Needed: the outer body of a slip-in hydraulic cartridge, 2,000 a year. It joins a flange, a solenoid and a nose that holds the main valve. All positions run from the flange's manifold-side face, positive into the manifold.

1. Flange: 9 mm thick, with an M20x1 hole countersunk to 20.6 mm. The sleeve bears on its face.
2. Solenoid spigot: 13.96 mm, from -9.2 to -1.5, with its own O-ring for a 14 mm bore.
3. Pilot disc: 17.8 mm, rear face at 17, held to 0.05 mm; oil must reach it through the middle.
4. Nose: 17.96 mm from 20 to 38 with an O-ring between 28 and 32.8, then M20x1 to 44.5. It clamps the disc.
5. Manifold bore: 25 H8. Side port from 42 mm; seal above it. Nose cross holes begin at 50.5 and must stay open.
6. Mineral oil at 315 bar, inside and out; 15.5 kN pushes the sleeve against the flange.

The sleeve is a stepped tube, so it is turned from bar. The 14 mm bore serves the spigot and opens to 18 mm at 17 mm, which makes the shoulder for the pilot disc.

The thrust goes into the flange's face, not the thread: the ring from 20.6 to 24.96 mm takes 15.5 kN at about 100 MPa. The thinnest pressurised wall without pressure outside is under the main seal's backup ring, 21.8 over 18 mm, where 315 bar gives about 165 MPa of hoop stress. Quenched and tempered 42CrMo4 yields at 750.

The outside is 24.96 mm. The main seal groove starts at 31 and ends at 34.8 mm, above the side port, and has room for an O-ring and one backup ring. A second O-ring groove lies at 5.5 mm. The body stops at 45 mm, short of the cross holes, with a 1 x 2 mm lead-in.

Inside, a cone behind the front thread leads the nose's O-ring into its bore. A small blind spanner hole sits near the front.

The model, in CadQuery:

```python
"""Sleeve. Goes into the 25 H8 step of the manifold's cavity."""

import cadquery as cq

FIT = 0.04  # spigots and seal lands
EDGE = 0.3  # broken edges
LEAD_IN = (0.5, 1.2)
PITCH, THREAD_EDGE, RELIEF_W, RELIEF_DROP = 1, 0.6, 2, 1.5  # ISO 261 fine threads and their reliefs
SLEEVE_D = 25
TIP_D = 18
TUBE_BORE = 14
SLEEVE_RING = (21.5, 2)
SQUEEZE = 0.2
BULGE = 0.6
BACKUP_T = 1.2
SLEEVE_L, SLEEVE_EDGE = 45, (1, 2)
CARTRIDGE_THREAD, SLEEVE_STUB = 20, 8.5  # M20x1 at both ends
OUTER_GROOVE_AT, MAIN_GROOVE_AT = 5.5, 31
WAIST_D, WAIST_AT, WAIST_W = 22, 12.5, 6
SLEEVE_SHOULDER, SLEEVE_THREAD_AT = 17, 37
SPANNER_D, SPANNER_AT, SPANNER_DEPTH = 3.5, 39, 1.5  # on the +X side


def threaded_bore(thread, z0, z1):
    """An inside thread with its entry chamfer and run-out, and the lead-in to the seal bore behind them."""
    minor, run_out = thread - PITCH, z0 - RELIEF_W
    return [
        (thread + 2 * EDGE, z1),
        (thread, z1 - EDGE),
        (thread, z0),
        (minor, z0),
        (minor, run_out),
        (minor - 2 * LEAD_IN[0], run_out - LEAD_IN[1]),
    ]


def turned(*corners):
    """Revolves a half section, given as (diameter, z)."""
    half = cq.Workplane("XZ").polyline([(d / 2, z) for d, z in corners]).close()
    return half.revolve(360, (0, 0), (0, 1))


def groove(d, root, z, width):
    return turned((root, z), (d + 1, z), (d + 1, z + width), (root, z + width))


def seal_root(d, ring):
    return max(round(d - 2 * ring[1] * (1 - SQUEEZE), 1), ring[0])


def seal_groove(d, ring, z, backups):
    """Land, root, start and width of the groove for an O-ring and its backup rings."""
    return d, seal_root(d, ring), z, ring[1] + BULGE + backups * BACKUP_T


def relief(thread, shoulder_d, z):
    return shoulder_d, thread - RELIEF_DROP, z - RELIEF_W, RELIEF_W


SLEEVE_RELIEF = relief(CARTRIDGE_THREAD, SLEEVE_D, 0)
SLEEVE_GROOVES = [
    seal_groove(SLEEVE_D, SLEEVE_RING, MAIN_GROOVE_AT, 1),
    (SLEEVE_D, WAIST_D, WAIST_AT, WAIST_W),
    seal_groove(SLEEVE_D, SLEEVE_RING, OUTER_GROOVE_AT, 0),
]

p = turned(
    (TUBE_BORE + 2 * LEAD_IN[0], -SLEEVE_STUB),
    (CARTRIDGE_THREAD - 2 * THREAD_EDGE, -SLEEVE_STUB),
    (CARTRIDGE_THREAD, -SLEEVE_STUB + THREAD_EDGE),
    (CARTRIDGE_THREAD, 0),
    (SLEEVE_D - FIT, 0),
    (SLEEVE_D - FIT, SLEEVE_L - SLEEVE_EDGE[1]),
    (SLEEVE_D - FIT - 2 * SLEEVE_EDGE[0], SLEEVE_L),
    *threaded_bore(CARTRIDGE_THREAD, SLEEVE_THREAD_AT, SLEEVE_L),
    (TIP_D, SLEEVE_SHOULDER),
    (TUBE_BORE, SLEEVE_SHOULDER),
    (TUBE_BORE, -SLEEVE_STUB + LEAD_IN[1]),
)
for sizes in (SLEEVE_RELIEF, *SLEEVE_GROOVES):
    p = p.cut(groove(*sizes))

spanner_hole = (
    cq.Workplane("YZ", origin=(SLEEVE_D / 2, 0, SPANNER_AT))
    .circle(SPANNER_D / 2)
    .extrude(-SPANNER_DEPTH)
)

result = p.cut(spanner_hole)
```
